Design the part that holds a crossed roller bearing's outer ring in a robot's elbow, 200 a year. The ring is 80 mm across, and its front face is the datum. It stands 0.2 mm proud of the aluminium housing round it. The housing has eight 4.5 mm holes on a 90 mm circle, every 45° from 22.5°, but with the first and last at 18.5° and 341.5°; the threads behind them are M4.

All this lies in a 100 mm bore. The bearing's inner ring, 64 mm across at its face, turns, and so does a 57 mm collar in front of it. A turning flange passes 8 mm ahead of the datum. The arm's weight and load can tilt the bearing with up to 50 N m, either way.

Only 8 mm is free in front of the ring, and M4 cap heads take 4 of it. A 3 mm plate leaves 1 mm of running gap to the turning flange.

It is a flat ring, so laser cutting makes it complete, holes included. Stainless 304 is about three times as stiff as aluminium at this thickness, and its bare cut edge doesn't rust.

The screws pull at 90 mm, outside the bearing's 80 mm edge. The proud ring therefore meets the plate first and is held without play. A tilt of 50 N m loads the worst screw with 4 x 50 / (8 x 0.09) = 280 N, little for an M4.

The 73 mm hole leaves 3.5 mm of plate over the outer ring and stays 4.5 mm clear of the turning inner one. Outside, 99.6 mm drops into the bore freely, since the screws locate it well enough.

CAD program (OpenSCAD, mm):

```openscad
// Pressing plate 20. z = 0 is its front face, under the screw heads; its back, at z = 3, lies on the bearing ring's front face, the datum.

$fn = 192;

CLEAR = 4.5;
CLOCK = 4;  // degrees by which the first and last screw stand out of the pattern, so that the housing goes in one way round only; the plate fits either face up

// J3
throat = 73;
plate = 3;
flange = 100;
circle = 90;
screws = 8;

eps = 0.01;

// The first and last stand closer together than the others, as in the housing.
module case_spots() {
    for (k = [0 : screws - 1]) {
        shift = k == 0 ? -CLOCK : k == screws - 1 ? CLOCK : 0;
        rotate([0, 0, (k + 0.5) * 360 / screws + shift])
            translate([circle / 2, 0, 0])
                children();
    }
}

module pressing_plate() {
    difference() {
        cylinder(h = plate, r = flange / 2 - 0.2);
        translate([0, 0, -eps])
            cylinder(h = plate + 2 * eps, d = throat);
        case_spots()
            translate([0, 0, -eps])
                cylinder(h = plate + 2 * eps, d = CLEAR);
    }
}

pressing_plate();
```
